Behind the edge of a hand plane's blade lies a second plate that bends the shaving before the wood can split ahead. Design that plate. Distances are from its front edge, up the blade.

- The blade is 50 mm wide, 2.2 mm thick and flat, with an 11 mm slot. No shaving may get between the two.
- The user resets the plate along the blade after sharpening. Under the blade there is room for a fastener head: 20 mm wide, 3 mm deep, centred near 75 mm.
- A fixed clamp screw stands at 58 mm, with a 10.5 mm head that must pass through.
- The clamp presses with 300 N at 9 mm and 300 N between 99 and 111 mm.
- A 4 mm round tip, 6 mm wide and crowned to 3.8 mm at its sides, moves the plate at 92.5 mm with 180 N, 2.4 mm down and 1.6 mm up.
- The user can also turn the blade, with the plate on it, 1.7 degrees either way about the 9 mm point.
- 20,000 a year.

The front edge has to close on the blade across its full 50 mm. I arch the first 18 mm, so the clamp presses on a crest at 9 mm and forces the nose down. The nose is ground to a 42 degree face, which turns the shaving upward.

The plate is C45 strip, 2 mm thick and 115 mm long, so it reaches past the rear clamp point. A progressive die pierces, trims and arches it.

A screw from below, through the blade's slot, holds the two together. Its thread is M8 x 0.75 at 75 mm: 2 mm of strip then holds 2.7 turns, where the coarse 1.25 pitch would give 1.6.

A 13 mm wide opening passes the clamp screw's head at every depth setting. The blade has to be turned straight before it lifts off, as its own 11 mm slot leaves the head only 0.25 mm each side. The window at 92.5 mm is 4.1 mm long, for little lost motion on the 4 mm tip, and 14 mm wide, so the blade can be turned slightly.

The part in OpenSCAD (millimetres):

```openscad
// Chipbreaker.

$fn = 96;

M8 = 8;
WIDTH = 62;
IRON_W = 50;
BREAKER_L = 115;
BREAKER_T = 2;
BREAKER_HALF = [[0, IRON_W / 2], [92, IRON_W / 2], [BREAKER_L, 15.5]];
BREAKER_CORNER_R = 2;
ARCH_X = 9;
ARCH_SLOPE = 20;
ARCH_R = 10;
BREAKER_BEVEL = 42;
ARCH_FOOT_R = 8;
ARCH_PEAK = ARCH_X * tan(ARCH_SLOPE);
OPENING_X = [50, 60];
OPENING_W = 13;  // clears the clamp screw's head
BREAKER_WINDOW = [4.1, 14];  // takes the round tip that moves the plate
WINDOW_R = 1;
BREAKER_SCREW_X = 75;
YOKE_X = 92.5;
ARC_STEPS = 16;
eps = 0.01;

// The whole outline of a piece that is symmetric about its x axis.
function mirrored(half) = concat(
    [for (p = half) [p.x, -p.y]],
    [for (i = [len(half) - 1 : -1 : 0]) half[i]]
);

// Arc of radius r that rounds the corner p on the way from a to b.
function rounded(a, p, b, r) =
    let (
        u = (a - p) / norm(a - p),
        v = (b - p) / norm(b - p),
        half = acos(u * v) / 2,
        inward = (u + v) / norm(u + v),
        across = (u - v) / norm(u - v),
        centre = p + inward * r / sin(half)
    )
    [for (i = [0 : ARC_STEPS])
        let (t = (90 - half) * (1 - 2 * i / ARC_STEPS))
        centre + r * (sin(t) * across - cos(t) * inward)];

// Side profile: the underside, then the top, one thickness above it
bevel_length = BREAKER_T / sin(BREAKER_BEVEL - ARCH_SLOPE);
bevel_top = [
    bevel_length * cos(BREAKER_BEVEL),
    bevel_length * sin(BREAKER_BEVEL)
];
peak = [ARCH_X, ARCH_PEAK];
foot = [2 * ARCH_X, 0];
top_peak = [ARCH_X, ARCH_PEAK + BREAKER_T / cos(ARCH_SLOPE)];
top_foot = [2 * ARCH_X + BREAKER_T * tan(ARCH_SLOPE / 2), BREAKER_T];

module strip() {
    end = BREAKER_L + eps;  // the outline trims it to length
    rotate([90, 0, 0])
        linear_extrude(height = WIDTH, center = true)
            polygon(concat(
                [[0, 0]],
                rounded([0, 0], peak, foot, ARCH_R),
                rounded(peak, foot, [end, 0], ARCH_FOOT_R),
                [[end, 0], [end, BREAKER_T]],
                rounded([end, BREAKER_T], top_foot, top_peak, ARCH_FOOT_R - BREAKER_T),
                rounded(top_foot, top_peak, bevel_top, ARCH_R + BREAKER_T),
                [bevel_top]
            ));
}

module outline() {
    corner = BREAKER_HALF[2];
    polygon(mirrored(concat(
        [BREAKER_HALF[0], BREAKER_HALF[1]],
        rounded(BREAKER_HALF[1], corner, [corner.x, -corner.y], BREAKER_CORNER_R)
    )));
}

module opening() {
    hull()
        for (x = OPENING_X)
            translate([x, 0])
                circle(d = OPENING_W);
}

module screw_hole() {
    translate([BREAKER_SCREW_X, 0])
        circle(d = M8);
}

module window() {
    translate([YOKE_X, 0])
        offset(r = WINDOW_R)
            offset(delta = -WINDOW_R)
                square(BREAKER_WINDOW, center = true);
}

module breaker() {
    intersection() {
        strip();
        linear_extrude(height = 40, center = true)
            difference() {
                outline();
                opening();
                screw_hole();
                window();
            }
    }
}

breaker();
```
